A bundle of leads, 11 mm thick, runs level along the smooth vertical rear wall of a moving printer arm, and this part anchors it there. The bundle's axis is 15 mm from the wall. A bought cable tie, 4.6 mm wide and about 1 mm thick, goes round the bundle and must be held by this part. The wall is plastic, 55 mm high, and has no holes here. As the printer's head moves, the bundle tugs with perhaps 5 N in any direction. The room is indoors and dry. 30,000 are needed a year.

With no holes in the wall, the mount is glued on. Its back is flat, 26 mm long and 12 mm high, with a small extension on one edge. That gives about 350 mm² of glue. A 5 N tug up or down, 15 mm off the wall, peels with at most 5 × 15 / (26 × 12² / 6) = 0.12 MPa, which is little for a glue.

The tie passes through an upright tunnel, 5.6 × 1.8 mm, with room for its 4.6 mm width. There are 3.8 mm of plastic behind the tunnel and 3.2 mm in front, where the tie pulls. The block stands 8.8 mm off the wall, just short of the bundle's surface at 9.5 mm.

It is printed in PETG, lying on its side so that the tunnel stands upright. The tunnel then needs no support, and the layers run round it, so the tie pulls along them and not between them. A V-shaped notch is cut beside the tunnel.

CAD program (CadQuery, mm):

```python
"""Tie mount. A saddle for the head's bundle, stuck on the arm's rear face."""

import cadquery as cq

mount = (
    cq.Workplane("XY")
    .polyline([(-4, 0), (22, 0), (22, -8.8), (17, -8.8), (14, -4), (10, -8.8), (-4, -8.8)])
    .close()
    .extrude(6, both=True)
)
lug = cq.Workplane("XZ").polyline([(8, 6), (8, 10), (12, 10), (22, 6)]).close().extrude(3.5)
slot = cq.Workplane("XY").center(0, (-5.6 - 3.8) / 2).rect(2 * 2.8, 5.6 - 3.8).extrude(6, both=True)

result = mount.union(lug).cut(slot)
```
